In the slip clutch of a robot joint's brake, this plate passes a wave spring's force to a friction lining while turning with the motor shaft. The shaft is 24 mm across with two flats 22.8 mm apart; lining and spring both measure 24.3 × 32 mm, 3.2 mm lie between the lining's face and the circlip that backs the spring, and the spring gives its 180 N at a height of 2.4 mm. The clutch slips at 2 N m, half of it through this plate, dry and in a closed housing, and 300 plates are needed a year.

The spring's height settles the thickness: 3.2 − 2.4 leaves 0.8 mm. A thicker plate would squeeze the spring and raise the slip torque.

The plate must slide on the shaft but not turn on it, so its bore copies the shaft: 24.2 mm round, with two flats 23.0 mm apart. That is 0.2 mm of play for sliding. When 1 N m turns the plate against the shaft, the play is taken up first; then the flats touch near their ends, about 3.32 mm off centre, with 1 / (2 × 0.00332) = 151 N each. On an edge only 0.8 mm thick, soft sheet would be dented, so I take hard-rolled 301 spring strip.

The outside is 32 mm, so the plate backs the lining over its whole width. Everything is one flat outline, cut by laser from strip that already has the right thickness and a smooth face. Burrs must come off, since they would score the lining.

CAD program (build123d, mm):

```python
"""Large pressure plate."""

from types import SimpleNamespace as Sizes
from build123d import *

UP = (0, 0, 1)
LARGE = Sizes(
    name="Large", r=59, start=5, branch_z=66, branch_l=70, rim=38, lid_top=59, lid_tilt=14, lid_r=54, lid_edge=8, lid_wall=2.5, standoff=16, pillars=(20, 10, 20),
    seat_r=57, seat_l=10.5, socket_r=52.5, spigot_l=10, spigot_bore=46.5, flange=3, web=2, seam_z=5.4, seam_n=8, screw=4, seam_l=10,
    gear_r=55, spline_r=42.5, cup_r=31.5, spline_z=4, ring_z=14, gear_z=36, ring_pcr=51, spline_pcr=38.5, gear_n=12, ring_l=30, hub_l=16,
    bearing=(25, 37, 7), race=28.8, front_z=37.8, bulkhead=43, stator_r=42.5, gap_r=26.5, stack_z=48, stack=22, end_turn=4, rotor_bore=32,
    room_r=54.5, shield_z=75, shield_pcr=48.5, shield_screw=5, tube=(19, 16), ring_seat=18, seal=(22, 28, 4), boss=(17, 6), dowel=(5, 10), star_r=25, star_t=3, coil=(24, 14), magnet_r=15, disc_r=20,
    retainer_t=1.5, clutch_r=16, clutch_spring=2.4, circlip=(22.9, 1.2, 3), ties=(15.5, 22),
    board_r=50, board_flat=41, pillar_r=43, torque=(140, 150), branch_plug=(32.5, 12), tube_plug=(30, -8), wrist_plug=(20, 14), motor_plug=(30.5, -24), brake_plug=(-26, 25))
SHIELD_T = 5
STAR_LIFT = 2.2
LINING_T, PRESSURE_PLATE_T, SHAFT_FLAT = 0.5, 0.8, 0.6


def mouth(hole, lift=0.0):
    """The place of a screw's head over a hole."""
    return Plane(Vector(hole.at) - Vector(hole.along) * lift, z_dir=-Vector(hole.along)).location


def drill(holes):
    """Cuts a list of holes, with their threads, countersinks, counterbores and drill points."""
    cutters = []
    for h in holes:
        r = (h.ream or h.d) / 2
        top = h.tap / 2 or r
        side = [(top, 0)]
        if h.sink:
            side = [(h.sink / 2 + 1, 1), (top, top - h.sink / 2)]
        if h.counterbore:
            side = [(h.counterbore[0] / 2, 0), (h.counterbore[0] / 2, -h.counterbore[1]), (top, -h.counterbore[1])]
        if h.tap:
            side += [(top, -h.tap_depth), (r, -h.tap_depth)]
        section = [(0, side[0][1]), *side, (r, -h.depth), (0, -h.depth - 0.6 * r)]
        cutters.append(mouth(h) * Solid.revolve(Face(Wire.make_polygon([(x, 0, z) for x, z in section])), 360, Axis.Z))
    add(cutters, mode=Mode.SUBTRACT)


def rims(p, plane=Plane.XY):
    return [e for face in p.faces().filter_by(plane) for e in face.outer_wire().edges()]


def shield_top(j):
    return j.shield_z + SHIELD_T


def clutch_levels(j):
    """The undersides of the slip clutch's parts, from the rear bearing upward."""
    star = shield_top(j) + STAR_LIFT
    plate = star + j.star_t + LINING_T
    return Sizes(linings=(star - LINING_T, star + j.star_t), star=star, plate=plate, spring=plate + PRESSURE_PLATE_T, circlip=plate + PRESSURE_PLATE_T + j.clutch_spring)


def shaft_end(j):
    """Radius of the seats of wave generator, brake star and code disc."""
    return j.bearing[0] / 2 - 0.5


def shaft_flats(j):
    """Two flats key the clutch's pressure plate: their distance from the axis, and their foot."""
    return shaft_end(j) - SHAFT_FLAT, clutch_levels(j).linings[1]


def pressure_plate_sketch(j):
    with BuildSketch() as bore:
        Circle(shaft_end(j) + 0.1)
        Rectangle(2 * j.clutch_r, 2 * shaft_flats(j)[0] + 0.2, mode=Mode.INTERSECT)
    with BuildSketch() as s:
        Circle(j.clutch_r)
        add(bore.sketch, mode=Mode.SUBTRACT)
    return s.sketch


sketch = pressure_plate_sketch(LARGE)
thickness = PRESSURE_PLATE_T
holes = ()
edge = 0

with BuildPart() as p:
    extrude(sketch, thickness, dir=UP)
    if edge:
        chamfer(rims(p), edge)
    if holes:
        drill(holes)

result = p.part
```
